- Function: keeps a pair of 6000 ball bearings in their housing and takes the lead screw's thrust in one direction.
- Datum: the housing's end face, on the screw's axis.
- The bearings have 26 mm outer rings and finish flush with the datum. Only the outer rings may be touched.
- The housing's face is 40 mm wide, with four M4 threads on a 28 mm square.
- A lock nut, 16 mm across flats and 5 mm thick, turns with the screw, 1 to 6 mm out from the datum.
- A 25 mm coupling starts 8 mm from the datum.
- Thrust: 500 N at most, outward.
- Closed housing, dry. 800 a year.

The housing and the lock nut leave a flat ring with four holes, so I cut it from sheet by laser. No tool is needed.

The centre hole must clear the nut's corners, 18.5 mm across, and still cover the outer ring. At 22 mm it leaves 1.8 mm around the nut and laps the bearing by 2 mm all round.

The plate is 2.28 mm steel. Each screw takes 125 N, about 8 mm outside the ring's contact. That is 1 N m over a 19 mm wide strip, roughly 60 MPa, well below the sheet's yield.

The outline is a 38 mm square, just inside the housing's face, with 4 mm corners. Holes of 4.5 mm let the cap find its place. Zinc plating keeps off rust.

CAD program (build123d, mm):

```python
"""Bearing cap."""

from build123d import *

CLEAR = {3: 3.4, 4: 4.5, 5: 5.5, 6: 6.6}
SUPPORT_THROAT = 22
PLATE_T = 2.28
BEARING_CAP = 38
BEARING_CAP_SCREWS = 28


def bearing_cap_outline():
    with BuildSketch() as face:
        RectangleRounded(BEARING_CAP, BEARING_CAP, 4)
        Circle(SUPPORT_THROAT / 2, mode=Mode.SUBTRACT)
        with GridLocations(BEARING_CAP_SCREWS, BEARING_CAP_SCREWS, 2, 2):
            Circle(CLEAR[4] / 2, mode=Mode.SUBTRACT)
    return face.sketch


with BuildPart() as cap:
    extrude(bearing_cap_outline(), amount=PLATE_T)

result = cap.part
```
